- Carries an acetal worm wheel and passes its torque to the next gear in a small gearbox.
- Turns on a fixed, hardened 3 mm pin at about 480 rpm under load, both ways, with no later oiling.
- Heights are from the lower steel shim; the upper shim's face is at 13.0. Leave 0.25 of play at each end.
- The wheel has 13 teeth and a root diameter of 8.8, and sits at heights 0.25 to 7.25. Its bore will be made to suit this part.
- The next gear has 31 teeth, module 0.5, shift -0.2, pressure angle 20 degrees. It is 12 mm away, at heights 9.25 to 12.75.
- Torque: 0.15 N m, and 0.5 N m in a jam.
- Needed: 60,000 a year.

The difficult joint is steel to acetal, inside a wheel whose root is only 8.8 across. A smooth press fit would depend on plastic that relaxes. I give the hub thirteen round keys, one under each wheel tooth where the acetal is thickest. They reach 6.7 across, which leaves 1.05 to the root circle. In a jam, 0.5 N m at about 3.2 mm radius is 157 N on 13 x 0.35 x 7 mm of key, or 5 MPa.

Such a hub costs nothing extra when pressed from powder, so the part is sintered steel in a shelf die, hardened, with the bore sized to 3.05. Oil in the pores makes it its own bearing.

The hub is 7 long, the wheel's width. Above it stands the pinion: 48 teeth in all fit 12 mm at module 0.5, so it has 17, with a shift of +0.2. It is 5.5 wide and runs right down to the wheel, which stops against its face.

The part in CadQuery (millimetres):

```python
"""Wheel pinion. Turns on a 3 mm pin and carries the worm wheel on its keyed hub.

Z = 0 is the hub's free end, 0.25 above the lower shim. Depths run down from the gearbox cover's outer face.
"""

from math import acos, cos, degrees, pi, radians, sin, tan
import cadquery as cq

COVER_BOSS_DEPTH = 7.5
PIN_D = 3
PIN_PLAY = 0.05
SHIM_T = 0.5
FLOAT = 0.25  # each way, of the gears on their pins between faces left as cast
LEAD_IN = 0.3
PRESSURE_ANGLE, BACKLASH = 20, 0.04
WHEEL_TEETH = 13
WHEEL_W = 7
WHEEL_DEPTH = 20.75
HUB_D = 6
KEY_D = 1
KEY_CIRCLE_D = 5.7
PINION_A = (0.5, 17, 0.2)


def tip_d(module, teeth, shift):
    return module * (teeth + 2 + 2 * shift)


def polar(radius, angle):
    return radius * cos(radians(angle)), radius * sin(radians(angle))


GEAR_B_DEPTH = COVER_BOSS_DEPTH + SHIM_T + FLOAT
PINION_A_W = WHEEL_DEPTH - WHEEL_W - GEAR_B_DEPTH


def turned(outline):
    """A solid of revolution about Z from (radius, z) corners."""
    return cq.Workplane("XZ").polyline(outline).close().revolve(360, (0, 0, 0), (0, 1, 0))


def gear_outline(module, teeth, shift, backlash=BACKLASH):
    """Involute teeth with rounded roots, the first tooth on +X."""
    def involute(angle):
        return tan(angle) - angle

    pitch_r, pressure = module * teeth / 2, radians(PRESSURE_ANGLE)
    base_r, tip_r = pitch_r * cos(pressure), tip_d(module, teeth, shift) / 2
    root_r, foot_r = pitch_r - module * (1.25 - shift), pitch_r - module * (1 - shift)
    half = (module * (pi / 2 + 2 * shift * tan(pressure)) - backlash) / (2 * pitch_r) + involute(pressure)
    start_r = max(base_r, foot_r)
    radii = [start_r + (tip_r - start_r) * (k / 5) ** 1.5 for k in range(6)]
    flank = [(r, degrees(half - involute(acos(base_r / r)))) for r in radii]
    step, foot = 360 / teeth, flank[0][1]
    outline = cq.Workplane("XY").moveTo(*polar(foot_r, -foot))
    for k in range(teeth):
        middle = k * step
        rising = [polar(r, middle - angle) for r, angle in flank]
        falling = [polar(r, middle + angle) for r, angle in reversed(flank)]
        if foot_r < start_r:
            outline = outline.lineTo(*rising[0])
        outline = (
            outline.spline(rising[1:], includeCurrent=True)
            .threePointArc(polar(tip_r, middle), falling[0])
            .spline(falling[1:], includeCurrent=True)
        )
        if foot_r < start_r:
            outline = outline.lineTo(*polar(foot_r, middle + foot))
        outline = outline.threePointArc(polar(root_r, middle + step / 2), polar(foot_r, middle + step - foot))
    return outline.close()


def bore_with_lead_ins(d, length, edge=LEAD_IN):
    return turned([(0, 0), (d / 2 + edge, 0), (d / 2, edge), (d / 2, length - edge), (d / 2 + edge, length), (0, length)])


def keyed_hub():
    """The wheel pinion's hub with a round key under each of the wheel's teeth."""
    keys = (
        cq.Workplane("XY")
        .polarArray(KEY_CIRCLE_D / 2, 0, 360, WHEEL_TEETH)
        .circle(KEY_D / 2)
        .extrude(WHEEL_W)
    )
    return cq.Workplane("XY").circle(HUB_D / 2).extrude(WHEEL_W).union(keys)


pinion = (
    keyed_hub()
    .union(gear_outline(*PINION_A).extrude(PINION_A_W).translate((0, 0, WHEEL_W)))
    .cut(bore_with_lead_ins(PIN_D + PIN_PLAY, WHEEL_W + PINION_A_W))
)

result = pinion
```
